Above the open magnet of our balance's weighing cell we want a cover that catches its stray field, so that it disturbs samples and electronics less. The same part holds the upper stop of the lever.

Datum is the magnet's axis at the cover's underside, with the pan towards -y. The magnet pot is 44 mm across and ends 15 mm below. Two spacers, 6 mm across with M3 screws through them, carry the cover at (±19, 0). On the same screws a sensor board lies above it on 0.5 mm washers; the board's front edge is at y -8.

The stop is an M3 x 16 set screw at (-9.5, -16.5). It is adjusted from above, locked with a nut, and takes up to 2 N. The cell's body stands 24 mm in front of the axis and rises past the cover. The space is closed and dry, at 10 to 30 °C. Quantity: 3,000 a year.

A field is caught by soft iron, so this is a flat plate of DC01 steel, laser cut and nickel plated against rust. Aluminium would carry the stop as well but would let the field through. How much the plate reduces it is to be tested.

It is 44 mm long, the same as the pot below, and so stays 2 mm clear of the cell's body. Across, it measures 48 mm. That leaves 3.3 mm of metal outside the 3.4 mm screw holes at ±19 mm, where a 44 mm plate would leave 1.3 mm.

The thickness of 2 mm gives the M3 stop screw four turns of thread. That is enough for 2 N, and the nut takes up the play. The thread lies 8.5 mm in front of the sensor board's edge, so screw and nut can be reached with the board in place.

The part in build123d (millimetres):

```python
"""Magnet cover."""

from math import cos, radians, sin
from build123d import *

SIDES = (-1, 1)
HUNG = (Align.CENTER, Align.CENTER, Align.MAX)
M3_CLEAR = 3.4
POT_D = 44
POT_RING = 19
POT_POSTS = [(s * POT_RING, 0) for s in SIDES]
STOP_AT = (-POT_RING * sin(radians(30)), -POT_RING * cos(radians(30)))
SCREEN_T = 2


def holes(places, d, depth):
    """Holes that enter at each place, against its z."""
    with Locations(*places):
        Cylinder(d / 2, depth, align=HUNG, mode=Mode.SUBTRACT)


with BuildPart() as part:
    with BuildSketch():
        RectangleRounded(POT_D + 4, POT_D, 8)
    extrude(amount=SCREEN_T)
    holes([(*p, SCREEN_T) for p in POT_POSTS], M3_CLEAR, SCREEN_T)
    holes([(*STOP_AT, SCREEN_T)], 3, SCREEN_T)

result = part.part
```
